In a pool cleaner the pump must draw only through a lift-out filter basket. A part is needed to close the gap between basket and hull. Sizes in mm; x forward from mid-machine, y left, z up from the pool floor.

- Hull rim at z 200: from x -171, half width 129, corners 45. The rear shell's screw wells press down at z 202.5, with 3.5 mm screws at (-28, ±132) and (-174.5, ±62).
- The duct's upright wall starts at x 7.5.
- Basket: centred at x -68, 134 x 208 at its mouth; flange underside at z 213.
- Low on the basket, hinge eyes reach y 112 at x -68 ±49, and a 30 wide catch reaches y -113. Both must pass upwards without snagging.
- The shell's opening above z 205 spans y ±119.7, from x -147.
- Wet, chlorinated; 60,000 a year.

Leakage past the basket matters more than strength here, so plain PP in 2.5 mm walls is enough. The part is moulded, parted at its flat underside.

A plate fills the 2.5 mm between hull rim and shell, and the shell's own screws clamp it. It stops 0.4 mm short of the duct's wall. From the plate a collar rises round the basket to z 212.7, which leaves 0.3 mm under the basket's flange. The opening is 230 mm wide, so the hinge eyes and the catch pass it.

The collar's inner edge flares at 28 degrees over its top 3 mm and leads the basket in. On the way out, the eyes and the catch could hook under the plate. Three thin ramps below it, 20 mm high, lie in line with them and steer them back into the opening.

CAD program (build123d, mm):

```python
"""Well frame. It shuts the hull round the basket, up to the basket's flange, so that the pump draws only through the filter."""

import math
from build123d import *

CUT = Mode.SUBTRACT
WALL = 2.5
THICK_WALL = 3
DRAFT = 1
FINE_DRAFT = 0.6


def slope(angle):
    return math.tan(math.radians(angle))


def sides(*spots):
    """The spots (x, y, ...) and their twins on the right."""
    return [(s[0], way * s[1], *s[2:]) for s in spots for way in (1, -1)]


CLEAR_D = 4
WELL_D = 9
KNUCKLE_WIDE = 4.4
HULL = (-171, 166, 129, 45)
RIM_Z = 200
WELL = (-138, 2, 115, 6)
WELL_RAMP = 20
SHELL_SCREWS = sides((-28, 132), (-174.5, 62))
MOUTH_X = 7.5
BASKET = (-135, -1, 104, 6)
BASKET_FLANGE_Z = 213
BASKET_X = (BASKET[0] + BASKET[1]) / 2
DOOR_EYES = 44


def grown(outline, by):
    """A polygon with each side moved outward."""
    corners = [Vector(*p) for p in outline]
    way = math.copysign(1, sum(a.cross(b).Z for a, b in zip(corners, corners[1:] + corners[:1])))
    normals = [(b - a).cross(Vector(0, 0, way)).normalized() for a, b in zip(corners, corners[1:] + corners[:1])]
    moved = [p + (m + n) * (by / (1 + m.dot(n))) for p, m, n in zip(corners, normals[-1:] + normals, normals)]
    return [(p.X, p.Y) for p in moved]


def level(z):
    return Plane.XY.offset(z)


def prism(plane, outline, depth, draft=0, radius=0):
    """A polygon drawn out from a plane; it narrows by the draft."""
    with BuildPart() as solid:
        for z in (0, depth) if draft else (0,):
            less = abs(z) * slope(draft)
            with BuildSketch(plane.offset(z)) as section:
                with BuildLine():
                    Polyline(*grown(outline, -less), close=True)
                make_face()
                if radius:
                    fillet(section.vertices(), max(radius - less, 0.2))
        if draft:
            loft(ruled=True)
        else:
            extrude(amount=depth, dir=plane.z_dir)
    return solid.part


def block(x0, x1, y0, y1, z0, z1, draft=0, radius=0):
    """A block that has these sizes at z0 and narrows toward z1."""
    return prism(level(z0), [(x0, y0), (x1, y0), (x1, y1), (x0, y1)], z1 - z0, draft, radius)


def rod(start, end, d, draft=0):
    """A round of diameter d at its start that narrows toward its end."""
    way = Vector(end) - Vector(start)
    plane = Plane(start, z_dir=way)
    if draft:
        return Solid.make_cone(d / 2, d / 2 - way.length * slope(draft), way.length, plane)
    return Solid.make_cylinder(d / 2, way.length, plane)


def post(x, y, z0, z1, d, draft=0):
    return rod((x, y, z0), (x, y, z1), d, draft)


def tub(plan, z0, z1, grow=0, draft=DRAFT):
    """A rounded box whose plan (tail, nose, half width, corner) holds at z0."""
    tail, nose, half, corner = plan
    return block(tail - grow, nose + grow, -half - grow, half + grow, z0, z1, draft, corner + grow)


top, edge, wall, foot = RIM_Z + WALL, WELL[2], HULL[2] - THICK_WALL - 0.5, RIM_Z - WELL_RAMP
eye = DOOR_EYES + KNUCKLE_WIDE + 0.2
with BuildPart() as frame:
    add(tub(HULL, RIM_Z, top))
    add([post(x, y, RIM_Z, top, WELL_D + 5) for x, y in SHELL_SCREWS])
    add(block(MOUTH_X - 0.4, 200, -150, 150, RIM_Z, top), mode=CUT)
    add(tub(WELL, top, BASKET_FLANGE_Z - 0.3, 2.7, FINE_DRAFT))
    add([tub(WELL, RIM_Z, BASKET_FLANGE_Z, 0, -FINE_DRAFT), tub(WELL, BASKET_FLANGE_Z - 3.3, BASKET_FLANGE_Z, 0, -28)], mode=CUT)
    add([post(x, y, RIM_Z, top, CLEAR_D) for x, y in SHELL_SCREWS], mode=CUT)
    # Ramps underneath lead the basket's catch and hinge eyes into the well as it is lifted
    for x, way in ((BASKET_X, -1), (BASKET_X - eye, 1), (BASKET_X + eye, 1)):
        ramp_ = [(way * y, z) for y, z in ((edge, RIM_Z), (wall, RIM_Z), (wall - 0.4, foot), (wall - 1.4, foot))]
        add(prism(Plane.YZ.offset(x - 2), ramp_, 4) & block(x - 1.1, x + 1.1, -150, 150, RIM_Z, foot, FINE_DRAFT))

result = frame.part
```
